- The cross member of a tipping hopper that its lifting actuator pushes on.
- It spans two parallel frame tubes, 25 mm high, with 495 mm between their inner faces. Datum: the middle of that span, at the tubes' underside.
- Two 6 mm lugs hang from it, centred 17 mm each side of the datum. Their pin is 38 mm below the underside, and their feet may be up to 60 mm long, fore and aft.
- Force at the pin: 6 kN rated, 8 kN at the drive's current limit. It points forward and up, 26 to 28° from the frame's plane, through the whole lift.
- Room: 45 mm upward from the datum.
- Outdoors; 60 a year.

Most of the force runs fore and aft, not upward, so the bar should lie flat with its wide side in that direction. At 6 kN and 28° the forward part is 5.3 kN and the upward part 2.8 kN. With the ends taken as hinged, the moments are 611 and 325 Nm.

A 60 × 25 × 3 tube in S235 sees about 176 MPa at its worst corner. The lugs' leverage twists it too, adding 18 MPa of shear. A 25 × 25 × 3 tube would see about 390 MPa from the forward part alone. At 8 kN the corner comes to about yield, 235 MPa. The welded ends relieve that, but it should be load-tested.

The width has a second use: the lugs' 60 mm feet reach both upright walls, so the push doesn't dent the thin face between them. The 25 mm height lies flush with the frame tubes. Sawn square to 495 mm, the bar fits between them and is welded all round.

CAD program (build123d, mm):

```python
"""Push bar. x runs along it from one end, y fore and aft, and z up from its mid-height; the brief's datum is at (247.5, 0, -12.5)."""

import math
from build123d import *

def tan(degrees):
    return math.tan(math.radians(degrees))


PAN_Y = 272.5
RIB = 25
RIB_Y = PAN_Y - RIB / 2
PUSH_BAR = (60, RIB, 3)


def tube_section(width, height, wall, x):
    with BuildSketch(Plane.YZ.offset(x)) as sketch:
        RectangleRounded(width, height, 1.5 * wall)
        RectangleRounded(width - 2 * wall, height - 2 * wall, 0.5 * wall, mode=Mode.SUBTRACT)
    return sketch.sketch


def sawn_tube(width, height, wall, length, start=(0, 0), end=(0, 0)):
    """Rectangular tube along x from 0 to length. start, end: mitre (about z) and bevel (about y) of the two cuts."""
    with BuildPart() as tube:
        extrude(tube_section(width, height, wall, -50), length + 100, dir=(1, 0, 0))
        for x, (mitre, bevel), keep in ((0, start, Keep.TOP), (length, end, Keep.BOTTOM)):
            split(bisect_by=Plane((x, 0, 0), z_dir=(1, -tan(mitre), -tan(bevel))), keep=keep)
    return tube.part


result = sawn_tube(*PUSH_BAR, 2 * RIB_Y - RIB)
```
